Rear wall of the heated vacuum chamber in a benchtop drying oven. Positions are in mm from the wall's centre, seen from the front, x right and z up.
- It closes a box of 3 mm 316L, 425 × 362 outside with R23 corners, by a gas-tight joint.
- Full vacuum inside: 0.101 N/mm² over the whole wall, at up to 250 °C, with a margin of 1.5 against yield.
- Two stiffening ribs, each 50 wide, stand upright on its outside at x ±80, over the full height.
- Three tube stubs with Ø14 spigots enter at (−166.4, −57.1), (−166, −125) and (−166, 160); a sensor well with the same spigot at (−166, 4).
- Inside it meets water and solvent vapour and is wiped with alcohol.
- 800 a year.

The atmosphere presses on this wall with 0.101 × 419 × 356 = 15 kN. The ribs carry most of that, so the plate only has to span the strips beside them. Its widest bare strip, between the ribs' facing sides, is 110 mm: 0.101 × 110² / (2 × 3²) = 68 MPa at 3 mm. At 2.5 mm it would be 98, over the 127 / 1.5 = 85 MPa that 316L allows at 250 °C.

With the ribs to stiffen it, the wall can stay a flat laser-cut blank with no bends. 316L matches the box it is welded to and stands up to damp and solvent. It is passivated after welding.

The outline repeats the outside of the box, 425 × 362 mm with 23 mm corners, so the plate lies on the ends of the walls and its edge shows where it belongs. All four holes are 14.2 mm, which leaves a 14 mm spigot 0.1 mm all round: close enough to weld without filling a gap.

The part in OpenSCAD (millimetres):

```openscad
// Chamber back.

$fn = 96;

WELD_PLAY = 0.2;
HEIGHT = 552;
FOOT_H = 32;
MID_Z = (FOOT_H + HEIGHT) / 2;
AXIS_X = 428;
CHAMBER_W = 419;
CHAMBER_H = 356;
WALL = 3;
CORNER_R = 20;
OUT_W = CHAMBER_W + 2 * WALL;
OUT_H = CHAMBER_H + 2 * WALL;
OUT_R = CORNER_R + WALL;
STUB_X = 262;
STUB_SPIGOT_D = 14;
WELL_Z = 296;
COLUMN_X = 70;
GAUGE_Z = 487;
GAUGE_STEM_DROP = 35;
VALVE_Z = [247, 167];  // vacuum, vent
LINE_Z = concat(VALVE_Z, [GAUGE_Z - GAUGE_STEM_DROP]);
LINE_DIP = [3.6, 0, 0];  // the vacuum line dips, to open between the lips of two shelves
LINE_SPAN = STUB_X - COLUMN_X;
STUBS = [for (i = [0 : len(LINE_Z) - 1])
    [COLUMN_X + LINE_SPAN * cos(LINE_DIP[i]), LINE_Z[i] - LINE_SPAN * sin(LINE_DIP[i])]];

module discs(d, points = [[0, 0]]) {
    for (p = points)
        translate(p) circle(d = d);
}

module oblong(w, h, r) {
    offset(r = r) square([w - 2 * r, h - 2 * r], center = true);
}

linear_extrude(WALL)
    difference() {
        oblong(OUT_W, OUT_H, OUT_R);
        translate([-AXIS_X, -MID_Z])
            discs(STUB_SPIGOT_D + WELD_PLAY, concat(STUBS, [[STUB_X, WELL_Z]]));
    }
```
